The head of a desk camera turns on a ball bearing, and its travel must end after 355°. One part is to hold the bearing down and provide the ends of travel. Heights count from the bearing's top face.

- Bearing: 24 mm outside, flush with its seat; a 17.4 mm shoulder turns inside.
- Seat: three screw bosses for 2.2 mm screws on a 17.5 mm radius, at 90°, 210° and 330°.
- The head's turntable is 6.9 above. From it hangs a lug, 15° long, at radius 21 to 25, down to 4.5. With the head straight, the lug is centred at 82.5°.
- Within a radius of 15, turning parts begin at 2.0.
- A loose slider, 25° long at radius 23, 3 wide and 4.8 high, is pushed by the lug. It needs 35° of travel, centred opposite the lug, and must run freely.
- A hand can force the head with 1 N m.

The yearly need is 60,000.

The slider rubs on this part whenever the head nears an end of its travel, so I mould it in acetal, which slides well without grease.

The base is a 42 mm disc with a lobe under the track. It is 1.8 mm thick and passes under the turning parts at 2.0. Its 21 mm bore leaves 1.5 mm of overlap on the bearing's outer ring and stays clear of the shoulder.

The slider's 25° and its 35° of travel make a track of 60°. It is 3.3 mm wide, between walls 1.2 mm thick and 2.4 mm high. The lug passes 0.3 mm above these walls and meets only the slider's upper part.

At 23 mm radius, 1 N m is 43 N. Each end block is 7.5° long, or 3 mm, and 5.7 mm wide, so it shears at 43 / 17 = 2.5 MPa. The three screws share the same torque at about 19 N each, and the 43 N push itself at another 14 N each. The two act at an angle and come to about 33 N on the worst screw, or 33 / (2.2 × 1.8) = 8 MPa on the wall of its hole, which acetal bears easily. The track lies between two of them, clear of their heads.

The part in CadQuery (millimetres):

```python
"""Retaining ring. It clamps the bearing's outer ring, and carries the track of the pan stop.
The part's z = 0 is the bearing's top face; PLATE_Z, BEARING_Z, RING_Z and DISC_TOP count from the ground under the camera."""

import math
import cadquery as cq

DRAFT = 0.6
RIB = 1.2
CLEAR = 2.5
PAN_RANGE = 355
DISC_TOP = 119.9
DISC_THICK = 2.0
BEARING_WIDE = 5
STOP_R, STOP_WIDE, STOP_HIGH, STOP_GAP, TRACK_END_ANGLE = 23, 3, 2.4, 0.3, 7.5
LUG_ANGLE, SLIDER_ANGLE = 15, 25
SLIDER_TRAVEL, TRACK_AT = PAN_RANGE + LUG_ANGLE + SLIDER_ANGLE - 360, 270 - LUG_ANGLE / 2
PLATE_Z, PLATE_THICK, SEAT_BORE = 104, 2, 21
RING_D, RING_THICK, RING_SCREW_R, RING_ANGLES = 42, 1.8, 17.5, (90, 210, 330)
BEARING_Z = PLATE_Z + PLATE_THICK
RING_Z = BEARING_Z + BEARING_WIDE
SLIDER_HIGH = DISC_TOP - DISC_THICK - STOP_GAP - RING_Z - RING_THICK
RING_SCREWS = [(RING_SCREW_R * math.cos(math.radians(a)), RING_SCREW_R * math.sin(math.radians(a))) for a in RING_ANGLES]
GUIDE_PLAY = 0.15


def track_arc(wide, angle, z=0, grow=0):
    """A stretch of the pan stop's track, so wide and so long, opposite the turntable's lug while the head is straight.
    Its outline lies at height z, moved outward by grow on every side."""
    inner, outer = STOP_R - wide / 2 - grow, STOP_R + wide / 2 + grow

    def at(r, side):
        turn = math.radians(TRACK_AT + side * angle / 2) + side * math.asin(grow / r)
        return r * math.cos(turn), r * math.sin(turn)

    return (
        cq.Workplane("XY", origin=(0, 0, z))
        .moveTo(*at(inner, -1))
        .threePointArc(at(inner, 0), at(inner, 1))
        .lineTo(*at(outer, 1))
        .threePointArc(at(outer, 0), at(outer, -1))
        .close()
    )


def drafted_arc(wide, angle, grow):
    """The track's stretch as a solid on top of the ring, its outline growing by so much towards the top."""
    bottom = track_arc(wide, angle, RING_THICK)
    top = track_arc(wide, angle, RING_THICK + SLIDER_HIGH - STOP_HIGH, grow)
    return cq.Workplane(obj=cq.Solid.makeLoft([bottom.val(), top.val()]))


wide, angle = STOP_WIDE + 2 * GUIDE_PLAY, SLIDER_ANGLE + SLIDER_TRAVEL
walls = wide + 2 * RIB, angle + 2 * TRACK_END_ANGLE
lean = (SLIDER_HIGH - STOP_HIGH) * math.tan(math.radians(DRAFT))

ring = (
    cq.Workplane("XY")
    .circle(RING_D / 2)
    .extrude(RING_THICK)
    .union(track_arc(*walls).extrude(RING_THICK))
    .cut(cq.Workplane("XY").circle(SEAT_BORE / 2).extrude(RING_THICK))
    .cut(cq.Workplane("XY").pushPoints(RING_SCREWS).circle(CLEAR / 2).extrude(RING_THICK))
)
track = drafted_arc(*walls, -lean).cut(drafted_arc(wide, angle, lean))

result = ring.union(track)
```
